Please design the drum that moves a sampling probe up and down by 145 mm through a push-pull cable. The cable is a 1.2 mm steel rope in a soft jacket, 1.6 across.

Datum: the motor's axis and the outer face of the panel it is bolted to from behind. The heads of its four M3 screws stand 2.4 out of that face, on a square of 31 about the axis. The 5 mm shaft has a flat and ends 14 from that face. The cable leaves in a plane 9 from the face, along a line 35 from the axis. A ring with a bore of 73, 15 deep, is screwed to the panel around the drum, once the cable is in, and must keep the cable in place when it is pushed.

The pull is 6 N, at most 12 N. A technician must be able to change the cable without taking the drum off, and no edge may cut its jacket. We build 300 a year.

A round piece with a groove is turned. Acetal is light, runs dry against the jacket and carries 12 N easily.

The groove's root is 68.4 across. With half the cable's 1.6 on top, the pitch radius is exactly 35. The stroke then takes 145 / 35 rad = 237 degrees, less than one turn, so the cable never crosses itself. The rim of 72 leaves 0.5 to the ring, too little for the cable to climb out. The groove is 2 wide.

The cable's end turns into a radial hole, 2 across and 10 deep. A 7 mm countersink takes the sharp edge away and leaves 2 mm to the near face. An M3 thread crosses this hole from the front, for a thumbscrew that clamps the end. In a thread right through the drum the screw would press the 1.6 cable into an open 3 mm hole, so this one is blind: 6.8 deep from the front with a flat floor. That leaves the last 0.2 of the cable's hole as a trough, which keeps the cable under the screw. The cable lies 5.4 below the front, so a screw 6 long clamps it with 0.6 to spare. An M4 set screw on the shaft's flat takes 12 x 0.035 = 0.42 N m; a 5 mm hole from the rim gives the key access. This hole also cuts the groove's floor, and over the upper 90 mm of the stroke the cable lies across it, where bare edges could cut the jacket. The 7 mm countersink therefore goes into this hole too, 1.5 deep at its full width. Its cone meets the groove's floor 6.1 across and breaks the edge by more than 0.5, so that the jacket lies on no sharp edge. A countersink of 6 would reach the floor with its full width, and sunk any deeper would leave a new sharp step.

The part in build123d (millimetres):

```python
"""Z rotor. The z axis is the motor's and points away from the panel; z = 0 is the drum's rear face, 3.5 from the panel's face and clear of the motor's screw heads.
ROTOR_Y and GROOVE_Y are places in the machine, where the panel's face lies at 515."""

import math
from build123d import *

Y = Vector(0, 1, 0)
Z = Vector(0, 0, 1)
CUT = Mode.SUBTRACT
LEAD_IN = 0.5
NEMA_SHAFT = 5
ROTOR_D = 72
ROTOR_Y = (518.5, 530)
CABLE_R = 35
GROOVE_Y = 524
CABLE_D = 1.6
CLAMP_R, CLAMP_ANGLE = 30.5, 25  # the cable's clamp, past the point where the cable meets the rotor
ANCHOR_D, ANCHOR_DEPTH, ANCHOR_MOUTH = 2, 10, 7  # the rotor's hole for the cable's end, and its countersink, which keeps the edge off the jacket


def aimed(at, way, across=None):
    """The place of a piece whose own z axis points that way."""
    return Plane(origin=at, x_dir=across, z_dir=way).location


def polar(radius, angle, centre=(0, 0)):
    return centre[0] + radius * math.cos(math.radians(angle)), centre[1] + radius * math.sin(math.radians(angle))


def outline(*corners):
    """A face through corners (u, v); a third value is the corner's radius, or "arc" for a point on an arc between its neighbours."""
    points, stations = [Vector(c[0], c[1]) for c in corners], []
    for k, (corner, p) in enumerate(zip(corners, points)):
        before, after = points[k - 1], points[(k + 1) % len(points)]
        radius = corner[2] if len(corner) > 2 else 0
        if radius == "arc":
            stations.append((before, p, after))
        elif radius:
            a, b = (before - p).normalized(), (after - p).normalized()
            half = math.acos(a.dot(b)) / 2
            reach = radius / math.tan(half)
            stations.append((p + a * reach, p + (a + b).normalized() * (radius / math.sin(half) - radius), p + b * reach))
        else:
            stations.append((p,))
    edges = []
    for here, following in zip(stations, stations[1:] + stations[:1]):
        if len(here) == 3:
            edges.append(Edge.make_three_point_arc(*here))
        if (here[-1] - following[0]).length > 1e-6:
            edges.append(Edge.make_line(here[-1], following[0]))
    face = Face(Wire(edges))
    return face if face.normal_at().Z > 0 else outline(*corners[::-1])


def disc(d, centre=(0, 0)):
    return Face(Wire.make_circle(d / 2, Plane(origin=(*centre, 0))))


def prism(plane, sketch, amount, mode=Mode.ADD, taper=0):
    extrude([plane * face for face in (sketch if isinstance(sketch, list) else [sketch])], amount, taper=taper, mode=mode)


def turned(profile, at=(0, 0, 0), way=Z, mode=Mode.ADD):
    """Revolves a closed profile of (diameter, distance along the axis)."""
    section = aimed(at, way) * (Plane.XZ * outline(*[(d / 2, z) for d, z in profile]))
    revolve(section, Axis(at, way), mode=mode)


def rod(d, at, way, length, mode=Mode.ADD):
    prism(Plane(origin=at, z_dir=way), disc(d), length, mode)


def bore(d, at, way, depth):
    rod(d, at, way, depth, CUT)


def seat(d, at, way, depth):
    """A bore with a lead-in."""
    turned([(0, 0), (d + 2 * LEAD_IN, 0), (d, LEAD_IN), (d, depth), (0, depth)], at, way, CUT)


ROTOR_GROOVE = (2 * CABLE_R - CABLE_D, GROOVE_Y - ROTOR_Y[0] - 1, GROOVE_Y - ROTOR_Y[0] + 1)
ANCHOR, ANCHOR_WAY = Vector(*polar(ROTOR_D / 2, -CLAMP_ANGLE), GROOVE_Y - ROTOR_Y[0]), -Vector(*polar(1, -CLAMP_ANGLE))

width, groove, (root, near, far) = ROTOR_Y[1] - ROTOR_Y[0], GROOVE_Y - ROTOR_Y[0], ROTOR_GROOVE
with BuildPart() as part:
    turned([(0, 0), (ROTOR_D, 0), (ROTOR_D, near), (root, near), (root, far), (ROTOR_D, far), (ROTOR_D, width - 0.5), (ROTOR_D - 1, width), (0, width)])
    seat(NEMA_SHAFT + 0.02, (0, 0, 0), Z, width)
    bore(4, (0, 0, groove), Y, 14)  # M4, on the shaft's flat
    bore(5, (0, 14, groove), Y, ROTOR_D / 2)
    turned([(0, 0), (7, 0), (7, 1.5), (5, 2.5), (0, 2.5)], (0, ROTOR_D / 2, groove), -Y, CUT)  # breaks the key hole's edge in the groove's floor, where the cable crosses it
    bore(3, (*polar(CLAMP_R, -CLAMP_ANGLE), width), -Z, width - groove + CABLE_D / 2)  # M3, the cable's clamp; its floor backs the cable
    anchor = [(0, 0), (ANCHOR_MOUTH, 0), (ANCHOR_D, (ANCHOR_MOUTH - ANCHOR_D) / 2), (ANCHOR_D, ANCHOR_DEPTH), (0, ANCHOR_DEPTH + 0.3 * ANCHOR_D)]
    turned(anchor, ANCHOR, ANCHOR_WAY, CUT)  # the cable's end turns in here

result = part.part
```
